Turning a water tank's round lid by a quarter should pull it down on its seal, and this bar under the lid does so. The lid carries it on a ring 259 mm outside and 240 mm inside. It drops through a 290 × 34 mm slot across a fixed neck ring of 260 mm bore, then turns beneath that ring. The seal must be squeezed by 1.5 mm, which takes about 45 N. Fixed stops, between 262 and 296 mm in diameter, have faces 15 mm from the bar's centre line in both end positions. It lives in damp air and splashes. Eighty a year.

The bar is cut by laser from 4 mm 304 and then ground. It is 286 mm long, so it drops through the slot with 2 mm at each end and reaches 13 mm under the neck ring on both sides. Its 30 mm width puts its edges on the stops, both open and shut.

Both long edges are ground to 12° ramps that fall 2.5 mm. The first 1 mm of rise lets the edge start under the ring, with some tolerance, and the last 1.5 mm squeezes the seal. The edge is still 1.5 mm thick.

A flat 6.5 mm wide remains between the ramps. The bar ends its turn on that flat, so the seal's push has no slope on which to turn the lid back.

The part in CadQuery (millimetres):

```python
"""Latch bar. Its ramps draw the lid down on its seal as it is turned."""

import math
import cadquery as cq

SIDES = (-1, 1)
LATCH = (286, 30, 4)
LATCH_RAMP = (2.5, 12)


def latch_blank():
    return cq.Workplane("XY").box(*LATCH, centered=(True, True, False)).edges("|Z").fillet(3)


(length, width, thickness), (rise, angle) = LATCH, LATCH_RAMP
flat = width / 2 - rise / math.tan(math.radians(angle))
bar = latch_blank()
for side in SIDES:
    ramp = (
        cq.Workplane("YZ")
        .polyline([(side * flat, thickness), (side * width / 2, thickness), (side * width / 2, thickness - rise)])
        .close()
        .extrude(length, both=True)
    )
    bar = bar.cut(ramp)

result = bar
```
